Cover the spur gears on the front of a small gearbox, and keep drips and cable ends out of them. The same four screws hold your cover and the motor plate behind it to the housing, so the clamping must not slacken over the years.

Datum: motor plate's outer face; y outward from the roller shafts, z up from the box's underside. The plate spans y -9 to 43 and z 0 to 48, with 4 mm top corners. M2 screws pass at y -4 and 38, z 3 and 43. Gears of 19 mm tip diameter turn at (9, 15) and (31, 15), and gears of 13 mm at (0, 27) and (22, 27). All of them end 9 mm from the plate.

A hood's inside is 14 mm from the plate. The box slides along y in a window of the robot's deck, whose rim is nearer: 12 mm from the plate, between z 14 and 22. There are four boxes to a robot, so 40 covers a year.

Plastic under a screw head creeps, and here that would loosen the motor plate too. So the cover is milled from 6061 bar and anodised.

It follows the motor plate's outline and is 11 mm deep, which leaves 1 mm to the window's rim and 3 mm to the hood. One pocket, 9.5 mm deep, clears the gears' ends by half a millimetre and leaves a 1.5 mm end wall. Its sides stand 1 mm or more off the tooth tips, with 1.5 mm of wall left beside them.

The pocket's lower corners have a 10 mm radius. One follows the large gear beside it, and both keep metal round the two lower screws, whose sunk heads would otherwise break into the pocket. Above z 36 there are no gears, so the metal stays solid round the upper screws. All four heads are sunk 3 mm, and the screws clamp through solid aluminium from head to housing.

CAD program (OpenSCAD, mm):

```openscad
// Gear cover. The brief's y and z are x and y here; z runs outward from the motor plate's outer face.

$fn = 96;
eps = 0.01;

CLEAR = 2.4;
COUNTERBORE = 4.2;
BOX_IN = -9;
BOX_OUT = 43;
BOX_H = 48;
BOX_R = 4;
BOX_FRONT = 42;
BOX_END = 58;
BOX_PLATE = 5;
ROOF_SCREWS = [[-4, 43], [38, 43]];
FLOOR_SCREWS = [[-4, 3], [38, 3]];

depth = BOX_END - BOX_FRONT - BOX_PLATE;

module box_face() {
    hull() {
        translate([BOX_IN, 0])
            square([BOX_OUT - BOX_IN, BOX_H - BOX_R]);
        for (x = [BOX_IN + BOX_R, BOX_OUT - BOX_R])
            translate([x, BOX_H - BOX_R])
                circle(BOX_R);
    }
}

module pocket_face(wall = 1.5, low = 4.5, high = 36, r_low = 10, r_high = 6) {
    hull() {
        for (x = [BOX_IN + wall + r_low, BOX_OUT - wall - r_low])
            translate([x, low + r_low])
                circle(r_low);
        for (x = [BOX_IN + wall + r_high, BOX_OUT - wall - r_high])
            translate([x, high - r_high])
                circle(r_high);
    }
}

// Clearance holes for cap screws, counterbored sink deep.
module sunk_holes(mouths, sink) {
    for (p = mouths)
        translate(p) {
            translate([0, 0, -eps])
                cylinder(d = CLEAR, h = depth + 2 * eps);
            translate([0, 0, depth - sink])
                cylinder(d = COUNTERBORE, h = sink + eps);
        }
}

difference() {
    linear_extrude(depth)
        box_face();
    translate([0, 0, -eps])
        linear_extrude(depth - 1.5 + eps)
            pocket_face();
    sunk_holes(concat(ROOF_SCREWS, FLOOR_SCREWS), 3);
}
```
